- Protects a 3 mm polyethylene rope where it passes vertically through a moving cross tube.
- Datum: the tube's underside. The tube is 25 mm high with 3 mm walls, and has a 14 mm hole through both.
- The rope runs through the middle of the hole, at about 40 N. It touches only when it sways or goes slack.
- The tube moves along the rope at 0.6 m/s, over 1,050 mm.
- With the lift down, a rope sheave stands 4 mm below the tube. Above it there is 80 mm of free height.
- It must not work loose in either direction. No lubrication.
- 2 a year.

A thin tube wall has two sharp edges that would saw through the braid. A lining of acetal slides dry and is softer than any metal edge. Two a year are quickly turned from rod.

The bore is 7 mm, so the rope has 2 mm free all round and normally touches nothing. Both mouths flare by 1 mm, because that is where a swaying rope rubs.

The body is 14.1 mm, a light press in both walls. A flange of 18 x 2 mm stops it against the underside and still leaves 2 mm to the height of the sheave. Acetal creeps, so the press fit will slacken in time. A standard 14 mm snap ring in a groove, 0.3 mm above the tube, therefore keeps the bush from dropping. The body runs about 2.5 mm past the groove to give it a sound shoulder.

The model, in build123d:

```python
"""Rope bush. Keeps the return rope off the edges of the stage's foot tube. It is pressed in up to its flange at z = 0, and a snap ring secures it."""

from build123d import *

BOTTOM = (Align.CENTER, Align.CENTER, Align.MIN)
TUBE_W = 25
LEAD_IN = 0.5
END_FLOAT = 0.3
RING_T, RING_GROOVE, RING_GROOVE_W, RING_END = 1, 13.4, 1.1, 3.5  # DIN 471 ring for 14 mm
ROPE_BUSH, ROPE_BUSH_BORE, ROPE_BUSH_FLANGE, ROPE_BUSH_FLANGE_T = 14.1, 7, 18, 2


def half_section(points):
    """An outline of (radius, z) points, to be revolved about z."""
    with BuildSketch(Plane.XZ) as section:
        Polygon(*points, align=None)
    return section.sketch.faces()[0]


def sleeve(outside, bore, length, edge=0.3):
    with BuildPart() as ring:
        Cylinder(outside / 2, length, align=BOTTOM)
        if edge:
            chamfer(ring.edges().filter_by(GeomType.CIRCLE), edge)
        Hole(bore / 2)
    return ring.part


ROPE_BUSH_RING_Z = TUBE_W + END_FLOAT

r, bore, flange, end = ROPE_BUSH / 2, ROPE_BUSH_BORE / 2, ROPE_BUSH_FLANGE / 2, ROPE_BUSH_RING_Z + RING_END
with BuildPart() as bush:
    revolve(half_section([(bore + 1, -ROPE_BUSH_FLANGE_T), (flange, -ROPE_BUSH_FLANGE_T), (flange, 0), (r, 0), (r, end - LEAD_IN), (r - LEAD_IN, end),
                          (bore + 1, end), (bore, end - 1), (bore, 1 - ROPE_BUSH_FLANGE_T)]), Axis.Z)
    with Locations((0, 0, ROPE_BUSH_RING_Z - (RING_GROOVE_W - RING_T) / 2)):
        add(sleeve(ROPE_BUSH_FLANGE, RING_GROOVE, RING_GROOVE_W, edge=0), mode=Mode.SUBTRACT)

result = bush.part
```
